- Holds a toothed belt down in its toothed slide at the end of a moving arm.
- Datum: the plate's seat and its centre line; depths from the outer end.
- Slide: 33.2 wide, 24 long. With the belt laid in, the stack is 6.5 high. At one end of the arm the slide is drawn outward under the loose cap to tighten the belt; then the cap is screwed down.
- The belt needs a light, repeatable squeeze that doesn't depend on how hard the fitter tightens.
- Plate: notch 55.6 wide, with M4 threads at ±23.2, depths 4.3 and 19.7. The plate is 28 deep.
- The belt pulls along its length with up to 600 N; the slide takes this, provided the teeth cannot climb out.
- The arm enters an opening, so nothing may rise more than 20 above the seat.
- Two to an axis, 800 a year.

The squeeze has to come from a dimension and not from screw torque. The cap's ears therefore sit metal to metal on the plate, and its channel is 6.4 mm high over a 6.5 mm stack. At nominal sizes the belt is pressed by 0.1 mm, and its teeth stay in their gaps.

The general tolerance, ISO 2768-m, is too wide for this: ±0.2 mm on the channel's height alone gives anything from a squeeze of 0.3 mm to a gap of 0.1 mm. Before the cap is made, its drawing must hold that height to 6.4 ±0.03 mm, and the slide's must hold 5.7 ±0.03 mm from the seat to the belt, anodised. With a belt of nominal thickness the squeeze then stays between 0.04 and 0.16 mm. The belt's own spread comes on top, and is still to be measured on delivered belts.

The profile is constant and milled from 6061-T6: the underside with its channel first, then the crown. It is hard anodised.

- Channel: 33.4 mm wide, 0.1 mm a side over the slide. Here too the general tolerance is too wide: ±0.3 mm on both widths could leave the slide 0.4 mm wider than the channel. The drawings must hold 33.4 ±0.05 mm for the channel and 33.2 ±0.05 mm for the slide, both anodised, which leaves 0.05 to 0.15 mm a side.
- Ears: 6.5 mm high and 55 mm over all, with 0.3 mm a side in the notch. Four 4.5 mm holes take the screws.
- Crown: 38 mm wide, which leaves room for the screw heads beside it. It rises to 11.5 mm, so 5.1 mm of metal bridges the belt and resists bowing between the screws.
- Length: 24 mm, the same as the slide, so all eight teeth in it are held where the two lie flush. At the end where the belt is tightened, the slide stands about 2 mm proud: the belt, 681 mm long, is 1.75 mm longer than its way between flush slides, and it stretches a little when drawn tight. One end tooth is then mostly uncovered, and seven are fully held.

The part in build123d (millimetres):

```python
"""Clamp cap. Bridges slide and belt. Its ears seat in the plate's notch, so the belt is squeezed by a set amount."""

from build123d import *

CLEAR = {3: 3.4, 4: 4.5, 5: 5.5, 6: 6.6}
NOTCH_Z = 70.5
CAP_W, CAP_L, CROWN_W, CROWN_Z = 55, 24, 38, 82
CAP_SCREW_X = 23.2
CAP_SCREW_Y = (4.3, 19.7)
SLIDE_W = 33.2
SLIDE_PLAY = 0.1
BELT_Z = 77
BELT_SQUEEZE = 0.1
DOWN = (Align.CENTER, Align.CENTER, Align.MAX)
SIDES = (-1, 1)


def top(z):
    return Plane.XY.offset(z)


def front(y):
    return Plane((0, y, 0), (1, 0, 0), (0, -1, 0))


def pair(u, *heights):
    return [(side * u, v) for v in heights for side in SIDES]


def holes(face, spots, d, depth):
    with Locations(face), Locations(*spots):
        Cylinder(d / 2, depth, align=DOWN, mode=Mode.SUBTRACT)


def mirrored(*points):
    """An outline that is symmetric about its upright axis, from its right half."""
    return [*points, *[(-u, v) for u, v in reversed(points)]]


CAP_SPOTS = pair(CAP_SCREW_X, *CAP_SCREW_Y)
EAR_H, CROWN_H = BELT_Z - NOTCH_Z, CROWN_Z - NOTCH_Z
CAP_CHANNEL = (SLIDE_W + 2 * SLIDE_PLAY, EAR_H - BELT_SQUEEZE)

with BuildPart() as cap:
    with BuildSketch(front(0)):
        Polygon(*mirrored((CAP_W / 2, 0), (CAP_W / 2, EAR_H), (CROWN_W / 2, EAR_H), (CROWN_W / 2, CROWN_H)), align=None)
        Rectangle(*CAP_CHANNEL, align=(Align.CENTER, Align.MIN), mode=Mode.SUBTRACT)
    extrude(amount=-CAP_L)
    holes(top(EAR_H), CAP_SPOTS, CLEAR[4], EAR_H)

result = cap.part
```
